This lug is the outboard half of a fork under a robot's deck, in which a wheel arm rocks by ±5°. Measured from the pivot axis, the deck's underside is 64 mm above. Two upright plates, 4 mm thick, stand across the fork with their near faces 40 mm ahead and behind; each has a slot 12.2 mm high, centred 48 mm above the axis. A 16 mm pin passes through, and its other end is held by a second lug 34.8 mm further in. A sill can strike the pivot with 3,000 N, shared by both lugs. The arm is lifted in from below with 0.4 mm of play on each side. The fork is welded, and works indoors. Yearly need: 1,200.

The lug passes 1,500 N from the pin into deck and plates. In 5 mm S235 the pin's pressure is 1,500/(16 x 5) = 19 MPa, so thickness is no concern, and a flat laser-cut piece will do.

It is 80 mm wide at the top, which fills the space between the two plates, and tapers to a rounded foot 18 mm below the axis. An ear on each side, 12 mm high, enters the plates' slots and fixes lug and fork width before welding.

Welding pulls the fork about, so the laser cuts the hole 2 mm small. It is drilled and reamed to 16 mm in the finished frame, in line with the other lug. The lower edge of the face toward the arm is bevelled at 20°, 1.5 mm deep: with only 0.4 mm of play, the arm would otherwise catch as it is lifted in.

CAD program (CadQuery, mm):

```python
"""Outer lug, lying on its outboard face: the origin is on the pivot axis, +Y is up in the robot, +Z points to the arm.
The hole is drawn as reamed; the laser cuts it to 14 mm."""

from math import radians, tan
import cadquery as cq

PIVOT_Z = 150
THICK_PLATE = 4
DECK_Z = 214
TAB = 12
TAB_PLAY = 0.2
PIN_D = 16
LUG_T = 5
LUG_R = 18
LUG_W = 80
LUG_EAR_Z, LUG_LEAD, LUG_LEAD_ANGLE = 198, 1.5, 20
RIB_Z = 186

thickness = LUG_T
bore = PIN_D

top, shoulder, ear, x = DECK_Z - PIVOT_Z, RIB_Z - PIVOT_Z, LUG_EAR_Z - PIVOT_Z, LUG_W / 2
tip, run = x + THICK_PLATE - TAB_PLAY, LUG_LEAD / tan(radians(LUG_LEAD_ANGLE))
half = [(LUG_R, -LUG_R), (x, shoulder), (x, ear - TAB / 2), (tip, ear - TAB / 2), (tip, ear + TAB / 2), (x, ear + TAB / 2), (x, top)]

plate = (
    cq.Workplane("XY")
    .polyline(half + [(-u, v) for u, v in half[::-1]])
    .close()
    .extrude(thickness)
    .edges("|Z")
    .edges("<Y")
    .fillet(14)
    .faces("<Z")
    .workplane(origin=(0, 0, 0))
    .hole(bore)
)
lead = (
    cq.Workplane("YZ")
    .polyline([(-LUG_R, thickness - LUG_LEAD), (run - LUG_R, thickness), (-LUG_R, thickness)])
    .close()
    .extrude(x, both=True)
)

result = plate.cut(lead)
```
